We need the lower part of the core for a 160 VA control transformer. It carries the coil's flux and joins the coil to the foot plate. Positions are from the centre of its underside.

- Bobbin: drops on from above. Its bore is 32.4 × 54.4 mm, its flanges are 63 mm across and its tube is 47.6 mm high.
- Yoke: a straight bar, 96 wide × 16 high × 54 mm deep, closes the top. It must be fixed for good at the two outer joints, with nothing standing beyond the sides.
- Foot plate: its pads end at both lower side edges, 48 mm from the centre, from −27 to −13.5 and from −4 to 12 mm front to back. The joint there is permanent.

Each turn of wire carries 0.51 V at 50 Hz; keep the peak flux density under 1.4 T. A sideways push of 100 N can act 99 mm above the underside. It runs without a break in dry air at 40 °C. We build 20,000 a year.

The flux limit and the bobbin's bore together size the tongue. At 32 mm wide and 54 mm deep it clears the bore by 0.2 mm a side. The depth holds 104 coated sheets of 0.5 mm, so 32 × 52 = 1,664 mm² is steel, and 0.51 / (4.44 × 50 × 0.001664) = 1.38 T.

The flux splits after the tongue, so the outer legs and the back need only half its width, 16 mm. The windows are 16 × 48 mm, which leaves the flanges 0.5 mm a side and the bobbin 0.4 mm in height.

At 20,000 a year, over two million sheets, a progressive die pays. Two E sheets laid tip to tip enclose two openings of 16 × 96 mm, which yield two yoke sheets. The die also interlocks the sheets, so the stack reaches the welder as one block.

A hollow 0.4 mm deep at each outer joint keeps the weld below the side. The back has two 5.5 mm holes, 80 mm apart.

CAD program (CadQuery, mm):

```python
"""E stack."""

import cadquery as cq

CORE_W = 96
STACK = 54
CORE_HOLE = 5.5
LEG, WINDOW_H = CORE_W / 6, CORE_W / 2
E_HEIGHT = LEG + WINDOW_H
WELD_R, WELD_DEPTH = 2, 0.4

windows = (
    cq.Workplane("XZ")
    .pushPoints([(x, LEG + WINDOW_H / 2) for x in (-1.5 * LEG, 1.5 * LEG)])
    .rect(LEG, WINDOW_H)
    .extrude(STACK / 2, both=True)
)

holes = (
    cq.Workplane("XZ")
    .pushPoints([(x, LEG / 2) for x in (-(CORE_W - LEG) / 2, (CORE_W - LEG) / 2)])
    .circle(CORE_HOLE / 2)
    .extrude(STACK / 2, both=True)
)

# a hollow at each joint that keeps the weld under the surface
weld_x = CORE_W / 2 + WELD_R - WELD_DEPTH
welds = (
    cq.Workplane("XZ")
    .pushPoints([(-weld_x, E_HEIGHT), (weld_x, E_HEIGHT)])
    .circle(WELD_R)
    .extrude(STACK / 2, both=True)
)

stack = (
    cq.Workplane("XY")
    .box(CORE_W, STACK, E_HEIGHT, centered=(True, True, False))
    .cut(windows)
    .cut(holes)
    .cut(welds)
)

result = stack
```
